Closing the gear room of a model car's steering servo, this part also holds the upper ends of three axes and hangs the servo on its chassis. From mid-length and the servo's underside, it meets a 40.5×20.2 mm body at z=14.4 (round-ended rim 38.4×18.1 mm up to z=16.4, four 2×20 mm screws on 36.2×16 mm, tips at z=21.8), and seats a 6×10×2.5 mm bearing at x=11, z=23.2, loaded by up to 277 N, a 6×0.7 mm shaft ring above it, and two 3 mm gear-pin seats at x=0.6 and -7.95 with faces at z=22.9. Gears reach z=22.8; the output's lug, 7 mm long, 3.2 mm wide at the axis and tapered by 5° a side (z=20.7 to 22.7), must stop 95° either side of +x; the chassis takes grommeted screws on 48×10 mm at z=17; a 13.7×15.5 mm label goes on top at x=-8.9; 20,000 a year meet dust and spray.

Bearing, shaft ring and pin seats must line up, so all their holes open downward and are formed by one core of the mould. The material is PA6-GF30.

The bearing's housing has a 1.2 mm wall, and a rib ties it to the two 5 mm pin bosses. The ring lies in a gland 7.25 mm across and 0.8 mm high above the bearing, which closes it, so no extra retainer is needed.

For the lug, two ribs 1.4 mm thick run out to the side walls, each with a buttress behind it. At stall, 0.8 N m at a radius of about 6 mm would press on one with 133 N.

The chassis load goes into tabs 2.5 mm thick and 54 mm over their ends. Their 4.5 mm holes lie on 48.5×9.7 mm, near enough to the pattern for rubber grommets. The case screws form their own thread in 1.6 mm holes, which they enter by 7.4 mm. The label has a recess 0.1 mm deep.

The part in CadQuery (millimetres):

```python
"""Top case."""

import cadquery as cq

CASE_L, CASE_W, CASE_R = 40.5, 20.2, 1
FACE_L, FACE_W, FACE_R, FACE_EDGE = 36, 19.3, 1.5, 0.5  # raised face
SHOULDER_EDGE = 0.25
WALL, ROOF = 1, 1.2
DRAFT = 0.6
SEAM_Z = 14.4
DECK_Z = 15.2
TAB_Z, SHOULDER_Z, FACE_Z, BOSS_Z = 17, 23.8, 26, 27  # heights
BOSS_D, BOSS_TOP_D = 12.8, 11.6  # bearing boss under the horn
CEILING_R = 5.5  # corners of the room under the raised face
LEAD_IN, BLEND = 0.3, 0.4  # chamfers for assembly, inside corners
ROOM_L, ROOM_W = CASE_L - 2 * WALL, CASE_W - 2 * WALL
CEILING_Z = FACE_Z - ROOF
TAB_L, TAB_W, TAB_R = 54, 17.4, 1
TAB_T = 2.5
MOUNT_X, MOUNT_Y, MOUNT_D = 48.5, 9.7, 4.5
SCALLOP_R, SCALLOP_DEPTH = 3, 1
LABEL_L, LABEL_W, LABEL_R, LABEL_X = 13.7, 15.5, 0.5, -8.9
LABEL_T, LABEL_PLAY = 0.1, 0.1
SCREW_X, SCREW_Y = 36.2, 16  # pattern
SCREW_PILOT = 1.6
GLAND_D = 7.25
GLAND_H = 0.8
PINION_2, WHEEL_3 = (0.3, 12), (0.3, 45)  # module, teeth
PINION_3, OUTPUT_WHEEL = (0.4, 13), (0.4, 39)


def centres(pinion, wheel):
    module, teeth = pinion
    return module * (teeth + wheel[1]) / 2


OUTPUT_X = 11
CENTRE_X = OUTPUT_X - centres(PINION_3, OUTPUT_WHEEL)
END_X = CENTRE_X - centres(PINION_2, WHEEL_3)
END_PLAY, FLOAT = 0.05, 0.1  # axial room under each gear, and over each stack
GEAR_GAP, CLEAR = 0.4, 0.3  # between wheels that overlap; between what turns and the case
WELL_DEPTH, THRUST_H = 0.4, 0.15  # gear 1 lies in a well in the deck, on a pad
WHEEL_1_W, WHEEL_2_W, WHEEL_3_W, OUTPUT_W = 1.2, 1.2, 1.7, 2.5
WELL_Z = DECK_Z - WELL_DEPTH
WHEEL_1_Z = WELL_Z + THRUST_H + END_PLAY
WHEEL_2_Z = WHEEL_1_Z + WHEEL_1_W + GEAR_GAP
OUTPUT_Z = WHEEL_2_Z + WHEEL_2_W + GEAR_GAP
WHEEL_3_Z = OUTPUT_Z + OUTPUT_W + GEAR_GAP
STACK_Z = WHEEL_3_Z + WHEEL_3_W  # top of gears 2 and 3
SEAT_Z = STACK_Z + FLOAT  # thrust faces of the pin seats
UPPER_Z = SEAT_Z + CLEAR  # underside of their bosses and of the upper bearing
PRESS = 0.03
EDGE = 0.1
PIN_SEAT_D, PIN_SEAT_H, PIN_BOSS_D = 3, 1.9, 5
LUG_R, LUG_H = 7, 2  # stop lug on the output gear
STOP_X, STOP_Y, STOP_RIB, BUTTRESS_L, BUTTRESS_W = 1.6, 5, 1.4, 3.4, 1.6  # its stops in the top case
UPPER_D, UPPER_W = 10, 2.5  # upper bearing
SHAFT_HOLE, UPPER_RELIEF_D = 6.2, 9
UPPER_FLOOR_Z = UPPER_Z + UPPER_W


def level(z):
    return cq.Workplane("XY", origin=(0, 0, z))


def rounded(length, width, radius):
    return cq.Sketch().rect(length, width).vertices().fillet(radius)


def circles(z, diameter, *places):
    return level(z).pushPoints(places).circle(diameter / 2)


def rim(part, z, diameter):
    """The round edges of that diameter at height z."""
    return part.edges("%CIRCLE").filter(
        lambda e: abs(e.Center().z - z) < 1e-4 and abs(2 * e.radius() - diameter) < 0.012
    )


SCREWS = [(sx * SCREW_X / 2, sy * SCREW_Y / 2) for sx in (-1, 1) for sy in (-1, 1)]
PINS = [(CENTRE_X, 0), (END_X, 0)]
OUTPUT = (OUTPUT_X, 0)

plan = rounded(CASE_L, CASE_W, CASE_R)
case = (
    level(TAB_Z)
    .placeSketch(plan)
    .extrude(SHOULDER_Z - TAB_Z, taper=DRAFT)
    .faces(">Z")
    .edges()
    .fillet(SHOULDER_EDGE)
)
case = case.union(level(SEAM_Z).placeSketch(plan).extrude(TAB_Z - SEAM_Z))
face = (  # raised face
    level(SHOULDER_Z)
    .placeSketch(rounded(FACE_L, FACE_W, FACE_R))
    .extrude(FACE_Z - SHOULDER_Z, taper=DRAFT)
)
case = case.union(face).faces(">Z").edges().fillet(FACE_EDGE)
boss = cq.Solid.makeCone(  # bearing boss
    BOSS_D / 2, BOSS_TOP_D / 2, BOSS_Z - FACE_Z, cq.Vector(OUTPUT_X, 0, FACE_Z)
)
case = case.union(cq.Workplane(obj=boss)).faces(">Z").edges().fillet(FACE_EDGE)

scallop_x = TAB_L / 2 + SCALLOP_R - SCALLOP_DEPTH
tabs = (
    level(TAB_Z)
    .placeSketch(rounded(TAB_L, TAB_W, TAB_R))
    .extrude(TAB_T)
    .cut(circles(TAB_Z, 2 * SCALLOP_R, (-scallop_x, 0), (scallop_x, 0)).extrude(TAB_T))
    .edges("|Z")
    .filter(lambda e: abs(e.Center().y) < SCALLOP_R and abs(abs(e.Center().x) - TAB_L / 2) < 1e-4)
    .fillet(TAB_R / 2)
    .cut(level(TAB_Z).rarray(MOUNT_X, MOUNT_Y, 2, 2).circle(MOUNT_D / 2).extrude(TAB_T))
)
case = (
    case.union(tabs)
    .edges("|Y")
    .filter(lambda e: abs(e.Center().z - TAB_Z - TAB_T) < 1e-4 and abs(e.Center().y) < 1e-4)
    .fillet(BLEND)
)
label = (  # recess for the label
    level(FACE_Z - LABEL_T)
    .placeSketch(rounded(LABEL_L + 2 * LABEL_PLAY, LABEL_W + 2 * LABEL_PLAY, LABEL_R + LABEL_PLAY))
    .extrude(LABEL_T)
    .translate((LABEL_X, 0, 0))
)
case = case.cut(label)

# The gear room and all in it
case = case.cut(level(SEAM_Z).slot2D(ROOM_L, ROOM_W).extrude(SHOULDER_Z - ROOF - SEAM_Z, taper=DRAFT))
case = case.newObject(case.faces("<Z").val().innerWires()[0].Edges()).chamfer(EDGE)
ceiling = (
    level(SHOULDER_Z - ROOF)
    .placeSketch(rounded(FACE_L - 2 * ROOF, FACE_W - 2 * WALL, CEILING_R))
    .extrude(FACE_Z - SHOULDER_Z, taper=DRAFT)
    .faces(">Z")
    .edges()
    .fillet(BLEND)
)
case = case.cut(ceiling)
case = case.cut(  # way of the stop lug
    circles(SHOULDER_Z - ROOF, 2 * (LUG_R + CLEAR), OUTPUT).extrude(
        OUTPUT_Z + OUTPUT_W + LUG_H + CLEAR - SHOULDER_Z + ROOF
    )
)

# bearing housing, pin bosses and the rib that ties them
case = (
    case.union(circles(UPPER_Z, UPPER_D + 2 * ROOF, OUTPUT).extrude(CEILING_Z - UPPER_Z))
    .union(circles(UPPER_Z, PIN_BOSS_D, *PINS).extrude(CEILING_Z - UPPER_Z))
    .union(
        level(UPPER_Z)
        .moveTo((END_X + OUTPUT_X) / 2, 0)
        .rect(OUTPUT_X - END_X, WALL)
        .extrude(CEILING_Z - UPPER_Z)
    )
)

# stops: a rib to the wall, and a buttress behind it
for length, width in (
    (STOP_RIB, (ROOM_W + WALL / 2) / 2 - STOP_Y),
    (BUTTRESS_L, BUTTRESS_W),
):
    stop = (
        level(CEILING_Z)
        .moveTo(OUTPUT_X - STOP_X - length / 2, STOP_Y + width / 2)
        .rect(length, width)
        .extrude(CEILING_Z - WHEEL_3_Z, taper=DRAFT)
        .mirror("XY", (0, 0, CEILING_Z))  # narrower at the bottom
    )
    case = case.union(stop).union(stop.mirror("XZ"))

lead_in = cq.Solid.makeCone(
    UPPER_D / 2 + 0.2, UPPER_D / 2 - 0.1, LEAD_IN, cq.Vector(OUTPUT_X, 0, UPPER_Z)
)
case = (
    case.cut(circles(UPPER_Z, UPPER_D - PRESS, OUTPUT).extrude(UPPER_W))
    .cut(circles(UPPER_FLOOR_Z, UPPER_RELIEF_D, OUTPUT).extrude(EDGE))
    .cut(circles(UPPER_FLOOR_Z, GLAND_D, OUTPUT).extrude(GLAND_H))  # gland of the shaft ring, which the bearing closes
    .cut(circles(UPPER_Z, SHAFT_HOLE, OUTPUT).extrude(BOSS_Z - UPPER_Z))
    .cut(circles(SEAT_Z, PIN_SEAT_D - PRESS, *PINS).extrude(PIN_SEAT_H))
    .cut(cq.Workplane(obj=lead_in))
)
case = rim(case, UPPER_Z, PIN_SEAT_D - PRESS).chamfer(0.2)
case = rim(case, UPPER_FLOOR_Z + EDGE, GLAND_D).chamfer(0.12)
case = case.cut(circles(SEAM_Z, SCREW_PILOT, *SCREWS).extrude(SHOULDER_Z - ROOF - SEAM_Z))
case = rim(case, SEAM_Z, SCREW_PILOT).chamfer(LEAD_IN)

result = case
```
